Between the swivel on the deck and the elbow above it, the touch panel's support needs a short upright post. Both neighbours end in a plug, 40.8 mm wide, 15.8 mm deep and 20 mm long, which enters the post. The lower plug rises from a shoulder. The upper one has none: it runs on in the same section to the elbow. The post ends 117 mm above the shoulder, 8 mm below the elbow's axis.

With the shoulder as datum, each plug has two M4 threads in its rear face, at x = ±13 mm and at heights of 10 and 107 mm. The front and sides are in full view and should stay plain. A 3.5 mm cable runs up inside, through bores in the plugs. When a user shifts the panel, the post's foot sees up to 13 N m, fore and aft. It gets touched daily and wiped with alcohol. We need 40 a year.

A rectangular tube answers nearly everything here: it takes the plugs, hides the cable and shows a plain face. It is sawn from extruded 6063-T6, drilled in a jig and anodised, which stands up to hands and alcohol.

Outside it measures 45 x 20 mm with a 2 mm wall, so the inside is 41 x 16 mm. The plugs slide in with 0.1 mm on each side. Cut to 117 mm, the post stands with its square lower end on the shoulder. Nothing stops the upper plug from sliding further in, so its two screws set and hold its height.

The four 4.5 mm holes pierce the rear wall only, so no screw shows from the front. At the lower pair the section modulus is still about 1,300 mm³, and 13,000 / 1,300 = 10 MPa. The wall is therefore far stronger than needed; it is there for stiffness and for seating the screw heads.

The part in build123d (millimetres):

```python
"""Screen post."""

from build123d import *

DECK_Z = 976
FOOT_PLATE = (100, 60, 9)
SWIVEL_BLOCK = (72, 44, 12)
ARM_W, ARM_D, ARM_WALL = 45, 20, 2
ELBOW_Z = 1123
PLUG_L = 20
SETBACK = 8
PLUG_SCREWS = 26
SWIVEL_Z = DECK_Z + FOOT_PLATE[2] + 1
POST_Z = SWIVEL_Z + SWIVEL_BLOCK[2]
POST_L = ELBOW_Z - SETBACK - POST_Z
UP = (Align.CENTER, Align.CENTER, Align.MIN)
EY = Vector(0, 1, 0)
EZ = Vector(0, 0, 1)


def aim(at, way, x=None):
    """A place whose z points along way."""
    return Plane(at, x_dir=x, z_dir=way).location


def rod(d, length, places, way=EZ, mode=Mode.ADD):
    with Locations(*[aim(p, way) for p in places]):
        Cylinder(d / 2, length, align=UP, mode=mode)


def bore(d, depth, places, way=EZ):
    rod(d, depth, places, way, Mode.SUBTRACT)


def slab(w, d, r, z0, z1, middle=(0, 0), mode=Mode.ADD):
    with BuildSketch(Plane((*middle, z0))) as outline:
        RectangleRounded(w, d, r)
    extrude(outline.sketch, amount=z1 - z0, mode=mode)


def plug_screws(y, z):
    return [(s * PLUG_SCREWS / 2, y, z) for s in (-1, 1)]


def arm_tube(length):
    slab(ARM_W, ARM_D, ARM_WALL, 0, length)
    Box(ARM_W - 2 * ARM_WALL, ARM_D - 2 * ARM_WALL, length, align=UP, mode=Mode.SUBTRACT)
    for z in (PLUG_L / 2, length - PLUG_L / 2):
        bore(4.5, ARM_WALL, plug_screws(ARM_D / 2, z), -EY)


with BuildPart() as post:
    arm_tube(POST_L)

result = post.part
```
